In the front of a forging gripper's head there is an opening through which its drive is fastened; this part closes it and carries a replaceable billet stop. Measured from the head's front face, the drive comes forward to 5 mm behind it. Two jaws slide in a channel 22 mm high that runs across the head. Their inner portions pass 4.2 mm behind the face, and their outer portions come in to 21.8 mm from the centre. Thin wipers, 21.8 mm high, sweep 0.1 mm in front of the face and come in to 12.1 mm. The head has solid metal above and below the channel, and may be recessed there. The billet stop is 23 × 24 mm, held by one M3 screw. Hot scale falls on everything. One per gripper, 300 a year.

Support is only available above and below the jaw channel, while the gap to be covered runs sideways. That makes the plate a cross. A tab 27 mm wide and 34 mm high rests on the head, and wings 42 mm wide and 21.8 mm high fill the channel between the jaws, 0.8 mm short of where they stop.

It is milled from stainless 304 and is 4 mm thick. That leaves 0.2 mm to the jaws behind it and 1 mm to the drive. The tabs are stepped down to 2.5 mm, so they sink into a shallow recess and the face lies flush for the wipers.

Four countersunk M2.5 screws sit at ±10, ±13.7 mm, above and below the wipers' path. A pocket 1 mm deep locates the billet stop and keeps it from turning on its single screw, whose M3 thread is in the plate.

CAD program (FreeCAD, mm):

```python
"""Cover. Z = 0 is its back, 4 mm behind the head's front face; Z points forward, X along the jaw channel and Y up."""

import FreeCAD as App
import Part
from FreeCAD import Vector

M2_5 = (2.5, 0.45)
M3 = (3, 0.5)
M4 = (4, 0.7)
M5 = (5, 0.8)
M6 = (6, 1)
CLEARANCE_HOLE = {M2_5: 2.9, M3: 3.4, M4: 4.5, M5: 5.5, M6: 6.6}
COUNTERSINK = 2.24  # head of ISO 10642, in thread diameters
JAW_T = 22
COVER_W, COVER_TAB_W, COVER_H, COVER_R = 42, 27, 34, 2.5
COVER_T = 4
COVER_TAB_T = 2.5
COVER_PLAY = 0.1
COVER_NOOK_R = 2
COVER_SCREW_X, COVER_SCREW_Y = 10, 13.7
PAD_W = 23
PAD_H = 24
PAD_R = 7.5
PAD_SEAT = 1
CORNERS = ((1, 1), (-1, 1), (-1, -1), (1, -1))
COVER_SCREWS = [(sx * COVER_SCREW_X, sy * COVER_SCREW_Y) for sx, sy in CORNERS]


def outline(corners, z):
    """A face at height z from its square corners as (u, v), or (u, v, radius) where they are rounded."""
    points = [Vector(corner[0], corner[1], z) for corner in corners]
    bends = []
    for i, corner in enumerate(corners):
        point = points[i]
        radius = corner[2] if len(corner) == 3 else 0
        back = (points[i - 1] - point).normalize()
        ahead = (points[(i + 1) % len(points)] - point).normalize()
        middle = point + (back + ahead) * (radius * (1 - 0.5 ** 0.5))
        bends.append((point + back * radius, middle, point + ahead * radius, radius))
    edges = []
    for i, (start, middle, end, radius) in enumerate(bends):
        edges.append(Part.LineSegment(bends[i - 1][2], start).toShape())
        if radius:
            edges.append(Part.Arc(start, middle, end).toShape())
    return Part.Face(Part.Wire(edges))


def mirrored(half):
    """The whole outline, from the corners of its half on the side of +u."""
    return [*half, *[(-corner[0], *corner[1:]) for corner in reversed(half)]]


def drilled(position, d, depth, lead=0):
    """The cutter of a hole below a position, with a lead-in at its mouth."""
    hole = Part.makeCylinder(d / 2, depth, position - Vector(0, 0, depth))
    if lead:
        hole = hole.fuse(Part.makeCone(d / 2, d / 2 + lead, lead, position - Vector(0, 0, lead)))
    return hole


def countersunk(position, thread, depth):
    return drilled(position, CLEARANCE_HOLE[thread], depth, (COUNTERSINK * thread[0] - CLEARANCE_HOLE[thread]) / 2)


COVER_WING_H = JAW_T - 2 * COVER_PLAY


def cover_plan(play):
    """The cross-shaped outline of the cover, or of its seat."""
    tab_x, tab_y, wing_y = COVER_TAB_W / 2 + play, COVER_H / 2 + play, COVER_WING_H / 2 + play
    quarter = [(COVER_W / 2, wing_y), (tab_x, wing_y, COVER_NOOK_R - play), (tab_x, tab_y, COVER_R + play)]
    return mirrored([*[(x, -y, *radius) for x, y, *radius in reversed(quarter)], *quarter])


COVER_STEP_Z = COVER_T - COVER_TAB_T

cover = Part.makeBox(COVER_W, COVER_WING_H, COVER_STEP_Z, Vector(-COVER_W / 2, -COVER_WING_H / 2, 0))
cover = cover.fuse(outline(cover_plan(0), COVER_STEP_Z).extrude(Vector(0, 0, COVER_TAB_T))).removeSplitter()

pad_x, pad_y, pad_r = PAD_W / 2 + COVER_PLAY, PAD_H / 2 + COVER_PLAY, PAD_R + COVER_PLAY
pad = outline(mirrored([(pad_x, -pad_y, pad_r), (pad_x, pad_y, pad_r)]), COVER_T)
cover = cover.cut(pad.extrude(Vector(0, 0, -PAD_SEAT)))

for x, y in COVER_SCREWS:
    cover = cover.cut(countersunk(Vector(x, y, COVER_T), M2_5, COVER_T))
cover = cover.cut(drilled(Vector(0, 0, COVER_T), M3[0], COVER_T))

result = cover.removeSplitter()
Part.show(result)
```
